Inside a game table, a flat monitor lies face up. Design the piece that holds it. The datum is the table's centre, with heights from the floor.

Two upright end panels face each other at x = ±272. Each has a housing 5 mm deep and 18.2 mm high, from 669 to 687.2, and 295 mm long with 7.5 mm end radii. M6 bolts come through the panels at y = ±110, height 678, and reach 37 mm past the housing's floor.

The monitor is 500 x 296 x 43 mm and weighs 4 kg, with four M4 threads on a 100 mm square (VESA 100). Its face must stay below the table top's underside at 731. It gives off up to 24 W, there is no fan, and warm air rises from below, so its back needs air. It is lowered in from above and screwed from beneath. Quantity: 200 a year.

Four kilograms over a 544 mm span is a light load, so the housing and the air decide the shape. I use 18 mm MDF, routed and painted. It fits the 18.2 mm housings and puts the monitor's face at 687 + 43 = 730 mm, 1 mm under the top.

The board is 554 x 280 mm. At 280 mm wide, its square corners fit between the housing's rounded ends. Two windows of 160 x 200 mm, 140 mm apart, open 64,000 of the monitor's 148,000 mm², or 43%. The web between them takes the four 4.5 mm VESA holes, and 40 mm remains along each edge. Bending beside a window is 19.6 N x 202 mm / (80 x 18² / 6) = 0.9 MPa, which is very low.

Screws driven into MDF edges hold poorly, so each bolt runs into a cross dowel. The dowel holes are 10 mm wide and 25 mm from the end. The edge holes are drilled in a jig, 40 mm deep.

The part in CadQuery (millimetres):

```python
"""Screen carrier. x and y run from the table's centre; z = 0 is the board's underside, 669 mm above the floor."""

import cadquery as cq

T = 18
HOUSING_DEEP = 5
HOUSING_R = 7.5
BOLT_HOLE, BOLT_DEEP = 6.5, 40  # M6 connector bolts
DOWEL_D, DOWEL_L, DOWEL_BACK = 10, 14, 25  # M6 cross dowels
END_X = 290
IN_X = END_X - T
CARRIER_BOLT_Y = 110
CARRIER_W, CARRIER_WINDOW, CARRIER_WINDOW_X = 280, (160, 200), 150  # the windows let air to the screen's back
VESA, VESA_HOLE = 100, 4.5  # VESA 100, M4

CARRIER_X = IN_X + HOUSING_DEEP

windows = (
    cq.Workplane("XY")
    .pushPoints([(-CARRIER_WINDOW_X, 0), (CARRIER_WINDOW_X, 0)])
    .rect(*CARRIER_WINDOW)
    .extrude(T)
    .edges("|Z")
    .fillet(HOUSING_R)
)

vesa_holes = cq.Workplane("XY").rarray(VESA, VESA, 2, 2).circle(VESA_HOLE / 2).extrude(T)

dowel_holes = (
    cq.Workplane("XY", origin=(0, 0, T))
    .rarray(2 * (CARRIER_X - DOWEL_BACK), 2 * CARRIER_BOLT_Y, 2, 2)
    .circle(DOWEL_D / 2)
    .extrude(-DOWEL_L)
)

bolt_holes = (
    cq.Workplane("YZ", origin=(CARRIER_X, 0, T / 2))
    .pushPoints([(-CARRIER_BOLT_Y, 0), (CARRIER_BOLT_Y, 0)])
    .circle(BOLT_HOLE / 2)
    .extrude(-BOLT_DEEP)
)

carrier = (
    cq.Workplane("XY")
    .box(2 * CARRIER_X, CARRIER_W, T, centered=(True, True, False))
    .cut(windows)
    .cut(vesa_holes)
    .cut(dowel_holes)
    .cut(bolt_holes)
    .cut(bolt_holes.mirror("YZ"))
)

result = carrier
```
